The lower front cross member of a patrol robot's welded steel frame ties the feet of two posts together and carries one long edge of the battery tray. The posts are 30 mm square tube with a 2 mm wall; they stand on top of it, centred 187 mm to each side of its middle, and nothing may project beyond their outer faces. The tray is 4 mm steel plate, 174 mm wide, and butts against the member's rear face with its top 12 mm below the posts' feet. Half of a 15 kg battery rests on this edge, with shocks of 4 g, so about 300 N. It is exposed to road spray from below and is coated with the frame. 60 are needed a year.

The load is small. Spread over the 374 mm between the posts, 300 N gives 300 × 374 / 8 = 14 N·m. A 30 × 30 × 2 square tube has a section modulus of about 1,865 mm³, so it sees 8 MPa, and plain S235 is ample.

The joints set the section. At 30 mm it matches the posts, so their front and rear walls stand over its side walls and the weld runs on flush faces. The tray's edge, 12 to 16 mm below the top, meets the flat of the rear face near mid-height, clear of the 3 mm corner radii.

The length is 2 × 187 + 30 = 404 mm, which ends flush with the posts' outer faces. The ends are sawn square and left open, so that cleaning fluid drains before coating. It needs no holes: everything on it is welded.

CAD program (CadQuery, mm):

```python
"""Front sill."""

import cadquery as cq

TUBE, TUBE_WALL, TUBE_R = 30, 2, 3
FRAME_X = 187
FRAME_SIDE = FRAME_X + TUBE / 2


def tube(length, wall=TUBE_WALL, radius=TUBE_R):
    """Square tube along x."""
    bore = (
        cq.Workplane("XY")
        .box(length, TUBE - 2 * wall, TUBE - 2 * wall)
        .edges("|X")
        .fillet(radius - wall)
    )
    return (
        cq.Workplane("XY")
        .box(length, TUBE, TUBE)
        .edges("|X")
        .fillet(radius)
        .cut(bore)
    )


result = tube(2 * FRAME_SIDE)
```
